Background: in a robot joint, this shaft links a ring motor to a reducer's input and carries a brake and an encoder. Cables pass through its middle.

Distances run from the reducer input's end face towards the tail:
- Reducer input: 54 mm outside, 36 bore, three M4 threads 6.3 deep on a 45 circle.
- Motor rotor: bonded ring, 62 bore, from 4.5 to 19.5.
- Ball bearing 20 x 32 x 7, from 28.5 to 35.5.
- Brake disc with a 20.06 mm bore and one flat, 0.45 deep; hub from 38.5 to 46.5.
- Encoder ring, bonded, bore 20.04, from 50.5 to 53.5.
- A fixed 14 mm cable tube runs through and must not touch.
- 3.3 N m peak, 2 N m at the brake, 1,700 rpm.
- Motor and input must run true to each other.
- 20 a year.

Apart from one flat and three screw holes, this shaft is round and its seats must share one axis, so it is turned. Aluminium 7075-T6 keeps the spinning mass low and is strong enough for the thin tail.

A shallow socket of 54.04 mm slips 3 mm over the reducer's input and centres it. Beside it a 66 mm collar gives the motor ring a shoulder; the ring's seat is 61.96 mm, which leaves room for glue. Three 4.5 mm holes run through this hub, so screws from the motor side clamp it to the input.

The tail is 20 mm with a 16 mm bore: 1 mm clearance round the cable tube and a 2 mm wall. The brake's 2 N m twists it with 2,000 / 927 mm³ = 2.2 MPa, and with just under 3 MPa where the flat thins the wall to 1.55 mm. A 22 mm step stops the bearing.

The flat is 0.45 deep and 16 long, open to the tail's end, so the brake disc slides on.

The model, in build123d:

```python
"""Rotor shaft 32. The reducer input's end face lies at z = -39.5, and the tail points down from there to z = -93."""

import math
from collections import namedtuple
from build123d import *

CLEAR = {3: 3.4, 4: 4.5, 5: 5.5, 6: 6.6, 8: 9, 10: 11, 12: 13.5}
BOND = 0.04  # on the diameter of a bonded seat
Reducer = namedtuple("Reducer", "flange flange_t pcd bolts m body depth out_z in_z bore shaft out_d out_pcd out_bolts out_m in_d in_pcd in_m rated peak grams")
REDUCERS = {32: Reducer(147, 11, 132, 12, 5, 115, 32.5, 25, -39.5, 36, 44, 97, 72, 12, 5, 54, 45, 4, 137, 333, (3060, 900, 400)),
            20: Reducer(95, 8, 84, 12, 3, 74, 25.5, 19, -31.5, 21, 26, 62, 46, 8, 4, 34, 27.5, 3, 40, 82, (938, 276, 120)),
            14: Reducer(74, 7, 64, 8, 3, 54, 26, 19, -32.5, 14, 18, 45, 34, 8, 3, 27, 20.5, 3, 7.8, 28, (483, 142, 74))}
Motor = namedtuple("Motor", "d stack winding gap bore hub screw torque rpm tail grams")
MOTORS = {32: Motor(100, 15, 6, 75, 62, 19.5, 25, 2.4, 1700, 20, (505, 177)),
          20: Motor(70, 10, 5, 51, 40, 15.5, 20, 0.75, 3500, 20, (195, 72)),
          14: Motor(50, 8, 4, 35, 26, 11.5, 16, 0.25, 5000, 12, (85, 33))}
WINDING_ROOM = 3
Tail = namedtuple("Tail", "bore bearing bearing_d bearing_w race brake_d brake_torque pcd liner liner_wall amps socket")
TAILS = {20: Tail(16, 6804, 32, 7, 23.8, 64, 2, 54, 14, 1, 30, 30), 12: Tail(9, 6801, 21, 5, 14.9, 48, 0.3, 38, 8, 0.5, 10, 21)}
TAIL_FLAT = 0.45
BRAKE_LENGTH = 12
ENCODER_WIDTH = 3
CASE_LIP = 2
COLLAR_DEPTH = 3
CUT = Mode.SUBTRACT


def circle(d, count, start=0):
    return [(d / 2 * math.cos(a), d / 2 * math.sin(a)) for a in (math.radians(start + 360 * k / count) for k in range(count))]


def holes(points, d, depth=None, on=Plane.XY):
    """Holes in the part being built, from the face that lies in the plane; right through without a depth."""
    with Locations(on), Locations(*points):
        Hole(d / 2, depth)


def block(x0, x1, y0, y1, z0, z1, mode=Mode.ADD):
    with Locations((x0, y0, z0)):
        Box(x1 - x0, y1 - y0, z1 - z0, align=Align.MIN, mode=mode)


def half_section(*corners):
    """The sketch that a turned piece is revolved from; corners are (diameter, z)."""
    with BuildSketch(Plane.XZ) as section:
        with BuildLine():
            Polyline([(d / 2, z) for d, z in corners], close=True)
        make_face()
    return section.sketch


def joint_levels(size):
    """Along a joint's axis: the motor's lower end, the case's floor and its back."""
    low = REDUCERS[size].in_z - MOTORS[size].hub
    case_floor = low - MOTORS[size].winding - WINDING_ROOM
    return low, case_floor, case_floor - TAILS[MOTORS[size].tail].bearing_w - CASE_LIP


size = 32

r, m = REDUCERS[size], MOTORS[size]
t, (low, case_floor, back), c = TAILS[m.tail], joint_levels(size), 0.3
end, top, collar, seat, pilot = back - BRAKE_LENGTH - 1 - ENCODER_WIDTH, r.in_z + COLLAR_DEPTH, max(r.in_d, m.bore) + 4, m.bore - BOND, r.in_d + BOND
with BuildPart() as shaft:
    revolve(half_section((t.bore, end), (m.tail - 2 * c, end), (m.tail, end + c), (m.tail, case_floor), (m.tail + 2, case_floor), (m.tail + 2, low),
                         (seat - 2 * c, low), (seat, low + c), (seat, low + m.stack), (collar, low + m.stack), (collar, top),
                         (pilot + 2 * c, top), (pilot, top - c), (pilot, r.in_z), (t.bore, r.in_z)), Axis.Z)
    holes(circle(r.in_pcd, 3), CLEAR[r.in_m])
    block(m.tail / 2 - TAIL_FLAT, m.tail, -m.tail, m.tail, end, back, CUT)  # drives the brake disc

result = shaft.part
```
